Each side of the robot has a hand knob that stands off its side plate. Design the piece between them; we need 120 a year.

Take the plate's outer face as zero. The plate is 3 mm thick, with a 6.6 mm hole, and its rear side can be reached with a hex key. The knob is a bought 32 mm ball with an M8 thread 15 deep. Its flat, 19 mm across, should sit 48 mm from the plate. The middle of the ball is then about 61 mm out.

Allow for 100 N from a hand, in any direction, at the middle of the ball. It sits in the open, in rain and cement dust, and is touched with wet gloves.

A hand at the ball puts 100 N × 61 mm = 6.1 N m on the foot, and that sets the diameter. With 12 mm, the foot stands on a ring wide enough for one M6 screw, tightened to about 6 kN, to keep it from lifting off the plate. The thread in the foot is 15 deep, so it takes the screw fully.

At the other end the 12 mm shank forms a shoulder at 48 for the ball's flat, and an M8 thread follows. The whole end is 12 long, so it can't reach the bottom of the ball's 15 mm thread before the flat seats. A neck 6 mm in diameter and 3 wide gives the threading tool its run-out, and lets the ball close on the shoulder.

Stainless 303 bar is turned, threaded at both ends and passivated; no paint is there to be rubbed off by gloves.

CAD program (build123d, mm):

```python
"""Knob stem."""

import math
from build123d import *

BREAK, LEAD_IN = 0.5, 1
AXLE_TAP = 15
KNOB_STEM_D = 12
KNOB_STEM_L = 48
KNOB_THREAD_L = 12
X, Y, Z = Vector(1, 0, 0), Vector(0, 1, 0), Vector(0, 0, 1)
TOP = (Align.CENTER, Align.CENTER, Align.MAX)


def at(x, y, z, axis=Z, across=None):
    """A place whose own z points along axis."""
    axis = Vector(axis).normalized()
    return Location(Plane((x, y, z), x_dir=across or (Y if abs(axis.X) > 0.5 else X), z_dir=axis))


def holes(d, depth, places):
    """Holes that go depth into the open part from each place, against the place's z."""
    with Locations(*places):
        Cylinder(d / 2, depth, align=TOP, mode=Mode.SUBTRACT)


def blind_holes(d, depth, places, thread=None, thread_depth=0):
    """Drilled holes that end in the drill's point, tapped if a thread is given."""
    holes(d, depth, places)
    point = d / 2 / math.tan(math.radians(59))
    with Locations(*(place * Pos(0, 0, -depth) for place in places)):
        Cone(0, d / 2, point, align=TOP, mode=Mode.SUBTRACT)
    if thread:
        holes(thread, thread_depth, places)


TAP_DRILL, THREAD_PITCH = {3: 2.5, 4: 3.3, 5: 4.2, 6: 5, 8: 6.8}, {3: 0.5, 4: 0.7, 5: 0.8, 6: 1, 8: 1.25}


def drill_depth(thread, depth):
    return depth + math.ceil(3 * THREAD_PITCH[thread])


def tapped_holes(thread, depth, places):
    blind_holes(TAP_DRILL[thread], drill_depth(thread, depth), places, thread, depth)


def outline(corners):
    """A polygon from corners (x, y) or (x, y, radius)."""
    points = [c[:2] for c in corners]
    clockwise = sum((b[0] - a[0]) * (b[1] + a[1]) for a, b in zip(points, points[1:] + points[:1])) > 0
    with BuildSketch() as sketch:
        Polygon(*(points[::-1] if clockwise else points), align=None)
        for corner in corners:
            if len(corner) > 2 and corner[2]:
                fillet(sketch.vertices().sort_by_distance((*corner[:2], 0))[0], corner[2])
    return sketch.sketch


def half_section(corners):
    """Corners (radius, z) as a sketch that is revolved about z."""
    return Plane.XZ * outline(corners)


KNOB_RELIEF = (6, 3)  # diameter and width of the thread's run-out

with BuildPart() as stem:
    r, neck, end = KNOB_STEM_D / 2, KNOB_STEM_L + KNOB_RELIEF[1], KNOB_STEM_L + KNOB_THREAD_L
    revolve(half_section([(0, 0), (r - BREAK, 0), (r, BREAK), (r, KNOB_STEM_L), (KNOB_RELIEF[0] / 2, KNOB_STEM_L), (KNOB_RELIEF[0] / 2, neck), (4, neck), (4, end - LEAD_IN), (4 - LEAD_IN, end), (0, end)]), Axis.Z)
    tapped_holes(6, AXLE_TAP, [at(0, 0, 0, -Z)])

result = stem.part
```
